This part is the last moving face of a welding robot: it carries the torch on the wrist's reducer. Heights count from the reducer's output face, angles from the wrist's zero mark, anticlockwise as seen from the tool.

- Reducer: output Ø65, standing 4 mm proud of its case, six M3 on a 56 mm circle from 15°, 4 mm dowel on it at 52°.
- Tool face at 14 mm: pilot 45 H7; on a 56 mm circle six M4 from 30° and a 4 mm dowel hole at 180°.
- A lip seal with a 70 mm bore runs on this part from 6 to 11 mm.
- A fixed Ø38 tube passes through the middle and ends at 7 mm. Grease must not leak along it; a 38 × 48 × 4 seal is available.
- Load 6 kg, centred 80 mm in front of the tool face; 30 N·m peak; 600°/s.
- Zero must be visible at the edge. 400 a year.

Both bolt patterns share one 56 mm circle, so angle has to keep them apart, and depth keeps each clear of the other's joint. The M3 heads sit in counterbores 4 mm deep, 1 mm below the tool face. The M4 threads are 10 mm deep and end above the reducer. At 15° apart, about 2 mm of steel remains between a counterbore and its neighbouring thread.

That thin metal, and a seal running on the rim, call for steel. C45 is turned, and its rim induction hardened under the lip to at least 45 HRC, as welding dust would groove it soft. The rim is then plunge ground to Ø70 and Ra 0.2 to 0.8 µm, as a turned spiral would carry grease past the lip. Then it is drilled, reamed and tapped on the mill, and blackened. At 600°/s the lip sees only 0.37 m/s.

The rim enters its seal rear end first. A free lip is 1 to 2 mm smaller than its shaft, so a plain 0.5 mm chamfer, Ø69 at its small end, could catch it. A cone 4 mm long leads the lip on instead, from Ø67 at the skirt's end to Ø70 at 2 mm above the reducer's face, which is 4 mm short of the seal. Beside the chamfer of the skirt's bore, 0.5 mm of end face remains; a cone from Ø66 would leave a knife edge.

A 2 mm skirt, bored 65.04, centres the flange on the reducer. Next comes the seal's pocket, Ø48 and 4 mm deep, then a Ø40 bore that clears the fixed tube by 1 mm. The 45 mm pilot is 6 mm deep. The reducer's dowel hole goes right through. A notch 3 mm wide in the rim marks zero.

The model, in CadQuery:

```python
"""Tool flange. z points to the tool and counts from the axis on which the wrist bends: the reducer's output face lies at 116, the tool face at 130. The zero mark is on +x."""

import math
import cadquery as cq


def polar(radius, angle, centre=(0, 0)):
    return (centre[0] + radius * math.cos(math.radians(angle)), centre[1] + radius * math.sin(math.radians(angle)))


def ring(pcd, count, start=0, centre=(0, 0)):
    """Evenly spaced places on a bolt circle."""
    return [polar(pcd / 2, start + 360 * k / count, centre) for k in range(count)]


LEAD_IN = 0.5
PLAY = 0.04  # on the diameter of a spigot that locates
PITCH = {4: 0.7}
TAP_DRILL = {4: 3.3}
CLEAR = {3: 3.4}
COUNTERBORE = {3: 6.5}
DRILL_POINT = 140
PIN = 4
PIN_DEPTH = 6
MARK = 6

GEAR_OUTPUT = 65
GEAR_BORE = 40
GEAR_OUTPUT_SPOTS = ring(56, 6, 15)
GEAR_PIN = polar(28, 52)  # a strain-wave unit is ordered with a hole for this dowel
J6_OUTPUT = 116
FLANGE_X = 130
FLANGE_SEAL = (70, 80, 5)
FLANGE_LEAD = (1.5, 4)  # the cone that leads the rim into its seal: its rise on the radius, and its length
J6_TUBE_SEAL = (38, 48, 4)
TOOL_PILOT = 45
TOOL_PCD = 56
TOOL_SPOTS, TOOL_PIN_AT = ring(TOOL_PCD, 6, 30), polar(TOOL_PCD / 2, 180)


def turned(profile):
    """Revolves a profile of (radius, z) corners about z."""
    return cq.Workplane("XZ").polyline(profile).close().revolve(360, (0, 0, 0), (0, 1, 0))


def drilled(d, z):
    """The lower end of a drilled hole's profile."""
    return [(d / 2, z), (0, z - d / 2 / math.tan(math.radians(DRILL_POINT / 2)))]


TOOL_RECESS, FLANGE_SCREW_SEAT = FLANGE_X - 6, J6_OUTPUT + 10
start = J6_OUTPUT - 2
tube_seat = J6_OUTPUT + J6_TUBE_SEAL[2]
r, (rise, length) = FLANGE_SEAL[0] / 2, FLANGE_LEAD
spigot, seal = (GEAR_OUTPUT + PLAY) / 2, J6_TUBE_SEAL[1] / 2
bore, pilot = GEAR_BORE / 2, TOOL_PILOT / 2

# the turned piece, outside upward and inside downward
result = turned([
    (r - rise, start), (r, start + length), (r, FLANGE_X - LEAD_IN), (r - LEAD_IN, FLANGE_X),
    (pilot + LEAD_IN, FLANGE_X), (pilot, FLANGE_X - LEAD_IN), (pilot, TOOL_RECESS),
    (bore + LEAD_IN, TOOL_RECESS), (bore, TOOL_RECESS - LEAD_IN), (bore, tube_seat + LEAD_IN), (bore + LEAD_IN, tube_seat),
    (seal, tube_seat), (seal, J6_OUTPUT + LEAD_IN), (seal + LEAD_IN, J6_OUTPUT),
    (spigot, J6_OUTPUT), (spigot, start + LEAD_IN), (spigot + LEAD_IN, start),
])

# screws and their seats
result = (
    result.faces(">Z").workplane(origin=(0, 0, FLANGE_X))
    .pushPoints(GEAR_OUTPUT_SPOTS)
    .cboreHole(CLEAR[3], COUNTERBORE[3], FLANGE_X - FLANGE_SCREW_SEAT)
)

# reducer's dowel
result = (
    result.faces(">Z").workplane(origin=(0, 0, FLANGE_X))
    .pushPoints([GEAR_PIN])
    .cskHole(PIN, PIN + 2 * LEAD_IN, 90)
)

# tool screws
thread_end = FLANGE_X - 10
tap = turned([
    (0, FLANGE_X), (2, FLANGE_X), (2, thread_end), (TAP_DRILL[4] / 2, thread_end),
    *drilled(TAP_DRILL[4], thread_end - 2 * PITCH[4]),
])
for x, y in TOOL_SPOTS:
    result = result.cut(tap.translate((x, y, 0)))

# tool's dowel
pin_end = FLANGE_X - PIN_DEPTH
ream = turned([
    (0, FLANGE_X), (PIN / 2 + LEAD_IN, FLANGE_X), (PIN / 2, FLANGE_X - LEAD_IN),
    (PIN / 2, pin_end), (PIN / 2 - 0.1, pin_end), *drilled(PIN - 0.2, pin_end - 2),
])
result = result.cut(ream.translate((*TOOL_PIN_AT, 0)))

# zero mark
mark = (
    cq.Workplane("XY", origin=(r, 0, FLANGE_X))
    .slot2D(4 + MARK / 2, MARK / 2)
    .extrude(-2)
)
result = result.cut(mark)
```
